This gear drives the output wheel of a micro servo and so has the train's most heavily loaded teeth. It runs greased on a fixed 0.99 mm pin. Height 0 is the washer under it. Above it lies a loose plate, 0.5 thick, under a ceiling at 4.9; gear and plate together need 0.1 of float.

Both mates share one axis, 4.4 away, and have 25 degree teeth:
- the driver has 16 teeth, module 0.16, shift +0.25, up to 1.6, not thinned; backlash 0.015;
- the output wheel has 29 teeth, module 0.22, shift −0.2, from 1.6 to 4.2, already thinned.

On the other side a 0.59 pin stands 3.72 away. Stall torque on this gear is 0.12 N m, giving 92 N at the output mesh; top speed is 580 rpm. Quantity: 10,000 a year.

On 4.4 centres the wheel has 2 × 4.4 / 0.16 − 16 = 39 teeth and the pinion 2 × 4.4 / 0.22 − 29 = 11. The wheel's tip radius is 3.24, which passes the neighbouring pin by 0.18. It is 1.4 thick and stays 0.2 below the output wheel. The pinion continues to 4.3, so the output wheel bears on its whole 2.6 width.

Even so, 92 N presses the flanks to about 1,950 MPa. Only hardened steel bears that, so the steel is 16MnCr5, carbonitrided. It stands stalls, but not without limit.

With 0.2 between the wheels there is no run-out for a hob, so both sets of teeth are metal injection moulded in one piece. A ring 0.8 deep is cored out of the wheel on the pinion's side. It leaves a 0.6 web and a 0.5 rim, saves weight and evens the section for sintering. The bore is sized to 1.0, for 0.01 of play.

CAD program (FreeCAD, mm):

```python
"""Fourth gear."""

import math
import FreeCAD as App
import Part
from FreeCAD import Vector

# module, pinion, wheel, shift, angle, backlash
STAGES = [(0.12, 12, 44, 0.4, 20, 0.025), (0.12, 12, 50, 0.4, 20, 0.025), (0.16, 14, 41, 0.25, 25, 0.02),
          (0.16, 16, 39, 0.25, 25, 0.015), (0.22, 11, 29, 0.2, 25, 0.015)]
DEDENDUM, ROOT_ROUND = 1.25, 0.3  # in modules
DECK = 12.5
FACES = [0.5, 0.6, 0.8, 1.4, 2.6]  # widths of the five wheels
WHEEL_GAP = 0.2
WASHER_T = 0.1
WHEEL_Z = [DECK + WASHER_T + sum(FACES[:k]) + k * WHEEL_GAP for k in range(5)]  # their undersides
PINION_TOP = [WHEEL_Z[k + 1] + FACES[k + 1] + (WHEEL_GAP if k == 2 else WASHER_T) for k in range(4)]  # the third carries the output gear
WEBS = [0.5, 0.6, 0.8, 0.6, 0.6]  # what the recess leaves of a wheel; the first three have none
RIM_T = 0.5
FOURTH_HUB_D = 3.1
FIRST_BORE = 0.6
MAIN_BORE = 1
BUSH_BORE = 1.5
BORE_LEAD = 0.08
GEAR_BORES = [FIRST_BORE, MAIN_BORE, BUSH_BORE, MAIN_BORE]
BUSH_NECK_D = 2.3
PILOT_PLAY = 0.1


def polar(radius, angle):
    return Vector(radius * math.cos(math.radians(angle)), radius * math.sin(math.radians(angle)), 0)


def teeth(module, count, shift, angle, thinner=0):
    """An involute spur gear's section, with round roots and a tooth on +x."""
    alpha = math.radians(angle)
    pitch = module * count / 2
    base, root, tip = pitch * math.cos(alpha), pitch - module * (DEDENDUM - shift), pitch + module * (1 + shift)
    foot = root + module * ROOT_ROUND
    thickness = module * (math.pi / 2 + 2 * shift * math.tan(alpha)) - thinner

    def half_angle(radius):
        roll = math.acos(min(1, base / radius))
        return math.degrees(thickness / (2 * pitch) + math.tan(alpha) - alpha - math.tan(roll) + roll)

    radii = (foot, (max(foot, base) + tip) / 2, tip)
    edges = []
    for k in range(count):
        turn = 360 * k / count
        rising = [polar(r, turn - half_angle(r)) for r in radii]
        falling = [polar(r, turn + half_angle(r)) for r in reversed(radii)]
        edges += [
            Part.Arc(*rising).toShape(),
            Part.LineSegment(rising[-1], falling[0]).toShape(),
            Part.Arc(*falling).toShape(),
            Part.Arc(falling[-1], polar(root, turn + 180 / count),
                     polar(foot, turn + 360 / count - half_angle(foot))).toShape(),
        ]
    return Part.Face(Part.Wire(edges))


def wheel_teeth(stage):
    module, _, wheel, shift, angle, backlash = stage
    return teeth(module, wheel, -shift, angle, backlash)


def pinion_teeth(stage):
    module, pinion, _, shift, angle, _ = stage
    return teeth(module, pinion, shift, angle)


def rim_at(part, z, radius):
    return [e for e in part.Edges if isinstance(e.Curve, Part.Circle)
            and abs(e.Curve.Radius - radius) < 1e-4 and abs(e.CenterOfMass.z - z) < 1e-4]


def wheel_recess(k, hub):
    """The ring between hub and rim that is cored out of wheel k."""
    module, _, wheel, shift, _, _ = STAGES[k]
    base = Vector(0, 0, WEBS[k])
    ring = Part.makeCylinder(module * (wheel / 2 - DEDENDUM - shift) - RIM_T, FACES[k], base)
    return ring.cut(Part.makeCylinder(hub / 2, FACES[k], base))


k = 3
pilot = 0

height = PINION_TOP[k] - WHEEL_Z[k]
gear = wheel_teeth(STAGES[k]).extrude(Vector(0, 0, FACES[k]))
if WEBS[k] < FACES[k]:
    gear = gear.cut(wheel_recess(k, FOURTH_HUB_D))
gear = gear.fuse(pinion_teeth(STAGES[k + 1]).extrude(Vector(0, 0, height))).removeSplitter()
if pilot:
    gear = gear.cut(Part.makeCylinder((BUSH_NECK_D + PILOT_PLAY) / 2, pilot))
gear = gear.cut(Part.makeCylinder(GEAR_BORES[k] / 2, height + 2, Vector(0, 0, -1)))
gear = gear.makeChamfer(BORE_LEAD, rim_at(gear, pilot, GEAR_BORES[k] / 2) + rim_at(gear, height, GEAR_BORES[k] / 2))

result = gear
Part.show(result)
```
